We need a removable lid for the connector box behind a robot's foot, 1,000 a year. The plant hoses the area down.

Measure x rearward from the foot's rear face and y from the middle plane, left positive. The box wall's centre line runs through (1, 227), (199, 227), (199, −310), (53, −310) and (1, −227). A foam strip reaching 4.5 mm outside that line sits between wall and lid.

Six posts with M6 threads set the lid's height: (177, 205), (177, −45), (177, −288), (65, −288), (21, −90) and (21, 165). Panel sockets stand 18 mm out from the rear wall at y = −220 to 25; falling water should miss them.

The lid also carries an M20 pressure vent at (179, −130) and an M5 earth stud at (115, 120). In front, at the lid's height, there is free room above the foot up to x = −18.

The posts already set the height and the foam seals the rim, so the lid can be a flat plate: 2 mm DC01, laser cut, with no bends. Its edges are brushed, then it is powder coated.

Posts stand at most 255 mm apart, which keeps the sheet from bowing up between them under the foam's push.

The outline passes the foam on every side. At the rear it overhangs the wall by about 15 mm on the right and 37 mm on the left. Over the socket at y = −220 that is just over 18 mm, so the sockets are covered from above. At the front it runs 13 mm over the foot and covers that joint too.

Post holes are 6.6 mm for M6, and the vent hole is 20.5 mm. The post holes lie inside the foam, so their screws must be fitted with sealant under the heads to keep hose water out. The earth stud is pressed into a 5 mm hole, so the lid stays bonded without relying on painted contact. Corners are rounded to 6 mm for the hands that lift it.

The part in build123d (millimetres):

```python
"""Box lid. Here x runs forward from the robot's first axis, and the foot's rear face is at x = -385: the brief's x is -385 minus this x. y is the brief's; z = 0 is the underside."""

import math
from build123d import *

CLEAR = {3: 3.4, 4: 4.5, 5: 5.5, 6: 6.6, 8: 9, 10: 11, 12: 13.5, 16: 17.5}


def corners(points, r=0):
    """The corner arcs (x, y, radius; hollow ones negative) of an anticlockwise polygon of (x, y) or (x, y, radius)."""
    arcs = []
    for a, b, c in zip([points[-1], *points], points, [*points[1:], points[0]]):
        u, v = (Vector(*a[:2]) - Vector(*b[:2])).normalized(), (Vector(*c[:2]) - Vector(*b[:2])).normalized()
        radius = b[2] if len(b) > 2 else r
        centre = Vector(*b[:2]) + (u + v) * radius / abs(u.cross(v).Z)
        arcs.append((centre.X, centre.Y, math.copysign(radius, v.cross(u).Z)))
    return arcs


def outline(arcs, inset=0):
    """The face inside a taut line that runs anticlockwise round arcs (x, y, radius)."""
    arcs = [(Vector(x, y), r - inset) for x, y, r in arcs]
    if len(arcs) == 1:
        return Face(Wire.make_circle(arcs[0][1], Plane(arcs[0][0])))
    normals = [math.atan2((b - a).Y, (b - a).X) - math.acos((r - s) / (b - a).length) for (a, r), (b, s) in zip(arcs, arcs[1:] + arcs[:1])]
    on = lambda arc, t: arc[0] + Vector(math.cos(t), math.sin(t)) * arc[1]
    edges = []
    for k, arc in enumerate(arcs):
        start, end = normals[k - 1], normals[k]
        sweep = (end - start) % math.tau if arc[1] > 0 else -((start - end) % math.tau)
        edges += [Edge.make_three_point_arc(on(arc, start), on(arc, start + sweep / 2), on(arc, end)),
                  Edge.make_line(on(arc, end), on(arcs[(k + 1) % len(arcs)], end))]
    return Face(Wire(edges))


def machine(cuts):
    for cut in cuts:
        add(cut.tool(), mode=Mode.SUBTRACT, clean=False)


def plate(arcs, t, holes=(), cuts=()):
    """A flat piece from z = 0 to t; holes are (x, y, diameter)."""
    with BuildPart() as piece:
        with BuildSketch():
            add(outline(arcs))
            for x, y, d in holes:
                with Locations((x, y)):
                    Circle(d / 2, mode=Mode.SUBTRACT)
        extrude(amount=t)
        machine(cuts)
    return piece.part


def sized(points, d):
    return [(x, y, d) for x, y in points]


BOX_T = 2
BOX_RIGHT = -310
BOX_POSTS = [(-562, 205), (-562, -45), (-562, -288), (-450, -288), (-406, -90), (-406, 165)]
BOX_STUD = (-500, 120)
BOX_VENT = (-564, -130)
BOX_LID_PLATE = (corners([(-372, 232), (-622, 232), (-600, BOX_RIGHT - 5), (-432, BOX_RIGHT - 5), (-372, -232)], 6), BOX_T,
                 [*sized(BOX_POSTS, CLEAR[6]), (*BOX_VENT, 20.5), (*BOX_STUD, 5)])

result = plate(*BOX_LID_PLATE)
```
